A robot's cable bundle climbs from its turret along the moving arm to the elbow, and is held at five places. Each robot takes five of these holders, 2,000 a year.

- Bundle: about 23 mm across, in a slit rubber sleeve of 23 bore, 35 outside and 70 long. The sleeve's 6 mm wall should be squeezed to 5, so that it grips.
- Seat: a flat cast pad, 56 mm along the bundle and 100 across, with two M6 threads 37 to each side of the bundle's centre line.
- The bundle lies straight on the pad and must not bend over a hard edge.
- Each place holds about 1 kg of cable, shaken at up to 1 g.
- Cables are laid first; the holder closes over them from above.
- Dust, and now and then a splash of grease.

A hat-shaped strap closes from above over cables already laid, and with 2,000 a year it should cost no more than one cut, four bends and two drilled holes. I use 2 mm S235, laser-cut, folded on the brake with 2 mm inside radii, and painted.

The channel is 33 wide and 33 high inside. The sleeve is 35, so strap and pad press its wall from 6 to 5 on all four sides, and the rubber holds the cables without a clamp screw.

The strap is 50 long against the sleeve's 70. The rubber stands out 10 at each end, and the bundle never bends over the sheet's edge.

The feet reach 48 from the centre, inside the 100 mm pad. Their 6.6 holes are drilled after bending, so the fold's error doesn't shift them, and the M6 heads sit well clear of the bends. About 20 N of cable load is nothing to this section.

CAD program (build123d, mm):

```python
"""Harness strap."""

import math
from dataclasses import dataclass, replace
from functools import cache
from build123d import *

X, Y, Z = Vector(1, 0, 0), Vector(0, 1, 0), Vector(0, 0, 1)
ORIGIN = Vector(0, 0, 0)
CUT = Mode.SUBTRACT
PITCH = {4: 0.7, 5: 0.8, 6: 1, 8: 1.25, 10: 1.5, 12: 1.75, 16: 2, 20: 2.5}
TAP_DRILL = {4: 3.3, 5: 4.2, 6: 5, 8: 6.8, 10: 8.5, 12: 10.2, 16: 14, 20: 17.5}
CLEARANCE = {4: 4.5, 5: 5.5, 6: 6.6, 8: 9, 10: 11, 12: 13.5, 16: 17.5, 20: 22}
HEAD = {4: 7, 5: 8.5, 6: 10, 8: 13, 10: 16, 12: 18, 16: 24, 20: 30}
COUNTERBORE = {5: 10, 6: 11, 8: 15, 10: 18, 12: 20, 16: 26, 20: 36}
HEX_KEY = {4: 3, 5: 4, 6: 5, 8: 6, 10: 8, 12: 10, 16: 14, 20: 17}
DRILL_POINT = 0.3  # of the diameter, at 118 degrees
LEAD_IN = 1


def at(way, point=ORIGIN, toward=None):
    """The place at point whose z runs along way, and whose x runs along toward."""
    return Plane(point, x_dir=toward or (Y if abs(way.X) > 0.99 else X - way * way.X), z_dir=way).location


def turned_by(place, way):
    return (Location((0, 0, 0), place.orientation) * Pos(way)).position


def spots(way, centre, pairs):
    return [(at(way, centre) * Pos(u, v)).position for u, v in pairs]


@dataclass(frozen=True)
class Holes:
    """Like holes. way points out of the metal. kind: drill, blind, tap or ream. sink: (diameter, depth) of a counterbore; cone: diameter of a countersink;
    fine: the pitch of a fine thread; port: how far the tap drill goes on, into a grease room."""
    way: Vector
    points: list
    d: float
    depth: float
    kind: str = "drill"
    sink: tuple = None
    cone: float = 0
    fine: float = 0
    port: float = 0

    @property
    def pilot(self):
        """Diameter and depth of the drilled hole."""
        if self.kind == "tap":
            return self.d - self.fine if self.fine else TAP_DRILL[self.d], self.port or self.depth + 2 * PITCH[self.d]
        return (self.d - 0.2, self.depth + 2) if self.kind == "ream" else (self.d, self.depth)


@dataclass(frozen=True)
class Bore:
    """A machined round seat. way points out of the metal; below: how far under mouth its lead-in lies (None: it has none)."""
    way: Vector
    mouth: Vector
    d: float
    depth: float
    below: float = 0


@dataclass(frozen=True)
class Slot:
    """A dowel's hole beside another dowel or a pilot: it fits across, and leaves the dowel half the travel each way along."""
    way: Vector
    points: list
    along: Vector
    d: float
    depth: float
    travel: float = 4


@dataclass(frozen=True)
class Screws:
    """A set of screws. points lie where the tapped holes begin; way points to the heads, which bear grip further out."""
    way: Vector
    points: list
    size: int
    length: int
    grip: float
    head: str = "ISO4762"

    def moved(self, place):
        return replace(self, way=turned_by(place, self.way), points=[(place * Pos(p)).position for p in self.points])

    def tapped(self, through=0):
        return Holes(self.way, self.points, self.size, (through or self.length - self.grip) + 2 * PITCH[self.size], "tap")

    def passing(self, sunk=0, start=None):
        top = self.grip + sunk if start is None else start
        return Holes(self.way, [p + self.way * top for p in self.points], CLEARANCE[self.size], top,
                     sink=(COUNTERBORE[self.size], sunk) if sunk else None, cone=2.24 * self.size * (self.head == "ISO10642"))

    def threads(self):
        return [{"male": False, "d": self.size, "pitch": PITCH[self.size], "from": list(p), "to": list(p - self.way * self.tapped().depth)} for p in self.points]

    def fitted(self, *frames):
        return [frame * at(self.way, p + self.way * self.grip) * make_screw(self.head, self.size, self.length) for frame in frames for p in self.points]


FLOOR = Location()
STRAP_T, STRAP_BEND, STRAP_L, STRAP_W = 2, 2, 50, 96
HARNESS_LINER = (23, 33)
STRAP_SCREWS = Screws(Z, spots(Z, ORIGIN, [(0, -37), (0, 37)]), 6, 12, STRAP_T)


def spin(line, place=FLOOR, mode=Mode.ADD, corner=0, only=None):
    """A closed line of (radius, z), revolved about the z of place. corner rounds all its corners, or only some."""
    with BuildSketch(Plane(place * Plane.XZ.location)) as half:
        Polygon(*line, align=None)
        if corner:
            fillet([v for v in half.vertices() if v.X > 0 and any(math.dist((v.X, v.Y), p) < 0.01 for p in only or line)], corner)
    revolve(half.sketch, Axis(place), mode=mode)


def cutter(line):
    return Solid.revolve(Face(Wire.make_polygon([(r, 0, -depth) for r, depth in line])), 360, Axis.Z)


def machine(*features):
    """Cuts bores, holes and slots."""
    for f in features:
        r = f.d / 2
        if isinstance(f, Slot):
            with BuildSketch(*[Plane(at(f.way, p, f.along)) for p in f.points]) as plan:
                SlotCenterToCenter(f.travel, f.d)
            extrude(plan.sketch, f.depth, dir=-f.way, mode=CUT)
            continue
        if isinstance(f, Bore):
            mouth = [(r, 0)] if f.below is None else [(r + LEAD_IN, 0)] * bool(f.below) + [(r + LEAD_IN, f.below), (r, f.below + LEAD_IN)]
            line, points = [(0, 0), *mouth, (r, f.depth), (0, f.depth)], [f.mouth]
        else:
            (small, deep), points = f.pilot, f.points
            mouth = [(f.sink[0] / 2, 0), (f.sink[0] / 2, f.sink[1]), (r, f.sink[1])] if f.sink else [(f.cone / 2, 0), (r, f.cone / 2 - r)] if f.cone else [(r, 0)]
            line = [(0, 0), *mouth, (r, f.depth)] + [(small / 2, f.depth), (small / 2, deep)] * (deep > f.depth) + [(0, deep + DRILL_POINT * small * (f.kind != "drill"))]
        with Locations(*[at(f.way, p) for p in points]):
            add(cutter(line), mode=CUT)


def bent_strip(place, line, thickness, bend, width):
    """Sheet along a middle line with rounded bends, raised from place by its width."""
    with BuildSketch(Plane(place)) as edge:
        with BuildLine() as middle:
            FilletPolyline(*line, radius=bend + thickness / 2)
        trace(middle.line, thickness)
    extrude(edge.sketch, width, dir=Plane(place).z_dir)


@cache
def make_screw(head, size, length):
    with BuildPart() as screw:
        r, tip = size / 2, [(0, -length), (size / 2 - 0.6, -length), (size / 2, 0.6 - length)]
        if head == "ISO4762":
            top, key = size, HEX_KEY[size]
            spin(tip + [(r, 0), (HEAD[size] / 2, 0), (HEAD[size] / 2, 0.9 * top), (HEAD[size] / 2 - 0.1 * top, top), (0, top)])
        elif head == "ISO7380":
            top, key = 0.55 * size, HEX_KEY[size] - 1
            spin(tip + [(r, 0), (1.75 * r, 0), (1.75 * r, 0.15 * top), (1.4 * r, 0.65 * top), (0.8 * r, top), (0, top)])
        else:
            top, key = 0, HEX_KEY[size] - 1
            spin(tip + [(r, -1.24 * r), (2.24 * r, 0), (0, 0)])
        with BuildSketch(Plane.XY.offset(top)):
            RegularPolygon(key / 2, 6, major_radius=False)
        extrude(amount=-0.4 * size, mode=CUT)
    return screw.part


span = HARNESS_LINER[1]

side, foot, top = (span + STRAP_T) / 2, STRAP_T / 2, span + STRAP_T / 2
with BuildPart() as strap:
    bent_strip(at(X, X * -STRAP_L / 2), [(-STRAP_W / 2, foot), (-side, foot), (-side, top), (side, top), (side, foot), (STRAP_W / 2, foot)], STRAP_T, STRAP_BEND, STRAP_L)
    machine(STRAP_SCREWS.passing())

result = strap.part
```
